- Two of these, side by side, tie a finger to the palm of a prosthetic hand and open its knuckle again.
- Hinge: 0 to 90°. A separate peg takes all thrust.
- Pockets in palm and finger, measured from the hinge axis: 5 to 7.5 mm along, and from 1.2 mm in front to 3.6 mm behind, with 0.3 mm corner radii. The part's middle plane lies 1 mm behind the axis. Each pocket opens toward the hinge through a slot that reaches from the axis to 2 mm behind it; the slot's edges at the pocket are rounded 0.5 mm.
- The palm's pockets are 5.85 mm deep. Over their innermost 1.8 mm, all pockets are 0.6 mm deeper toward the back.
- Opening moment of a pair: at least 15 N mm when straight, at most 78 N mm at 90°.
- Pull along the finger: 37 N per pair.
- Goes into the finger from the side without glue, cannot be fitted the wrong way round, and can be replaced.
- Sweat and tap water. 800 a year.

The pair must push even when the hinge is straight, so a flat strip will not do. I mould the blade bowed 40° backward: in the straight hinge it is already bent by that much.

TPU of 95 Shore A, at about 40 MPa, allows a blade 10 mm long, 5.7 wide and 2 thick. A pair then has 2 × 40 × 5.7 × 2³ / (12 × 10) = 30 N mm per radian. That gives 21 N mm when straight and 69 N mm at 90°. The skin strain at 90° is 23%; fatigue life is to be tested.

Half of the 37 N on 11.4 mm² is 1.6 MPa, and stretches the blade 0.4 mm.

A head at each end fills its pocket, with shoulders of 1.2 mm in front and 1.6 mm behind, so it enters only one way round. At its inner end a 0.6 mm barb with a 1 mm ramp springs into the deeper part. Rounds of 0.5 mm ease the blade into its heads.

At 800 a year, a small injection mould pays.

CAD program (build123d, mm):

```python
"""Knuckle web, bowed as moulded. x runs along the finger, y to the front and z toward the peg; the origin lies 1 mm behind the hinge axis."""

import math
from dataclasses import dataclass
from build123d import *

BLADE_L, BLADE_BOW, BLADE_ROOT_R = 10, 40, 0.5
KEY_L, KEY_FRONT, KEY_BACK, KEY_R = 2.5, 1.2, 1.6, 0.3  # a head's unequal shoulders let it in only the right way round
BARB, BARB_L, BARB_RAMP = 0.6, 1.5, 1  # behind each head, at its inner end: it springs into a recess at the bottom of the keyway


@dataclass(frozen=True)
class Web:
    name: str
    width: float
    t: float


KNUCKLE_WEB = Web("Knuckle web", 5.7, 2)


def side(place=Location()):
    """Sketch plane for (z, y) in that frame."""
    return Plane(place * Plane((0, 0, 0), x_dir=(0, 0, 1), z_dir=(-1, 0, 0)).location)


BOW_R = BLADE_L / math.radians(BLADE_BOW)
BOW_CENTRE = Pos(Y=-BOW_R * math.cos(math.radians(BLADE_BOW / 2)))


def web_heads():
    return [BOW_CENTRE * Rot(Z=-way * BLADE_BOW / 2) * Pos(way * KEY_L / 2, BOW_R) for way in (1, -1)]


web = KNUCKLE_WEB

with BuildPart() as strip:
    with BuildSketch() as outline:
        with Locations(BOW_CENTRE):
            Circle(BOW_R + web.t / 2)
            Circle(BOW_R - web.t / 2, mode=Mode.SUBTRACT)
        Rectangle(BLADE_L + KEY_L, BLADE_L, mode=Mode.INTERSECT)
        with Locations(*(head * Pos(Y=(KEY_FRONT - KEY_BACK) / 2) for head in web_heads())):
            RectangleRounded(KEY_L, KEY_FRONT + web.t + KEY_BACK, KEY_R)
        fillet(outline.vertices().filter_by(lambda v: abs(abs((Vector(v) - BOW_CENTRE.position).length - BOW_R) - web.t / 2) < 0.001), BLADE_ROOT_R)
    extrude(amount=web.width / 2, both=True)
    for head in web_heads():
        with BuildSketch(side(head * Pos(0, -web.t / 2 - KEY_BACK, web.width / 2))):
            Polygon((0, 0), (-BARB_L, 0), (-BARB_L, -BARB), (-BARB_RAMP, -BARB), align=None)
        extrude(amount=KEY_L / 2 - KEY_R, both=True)

result = strip.part
```
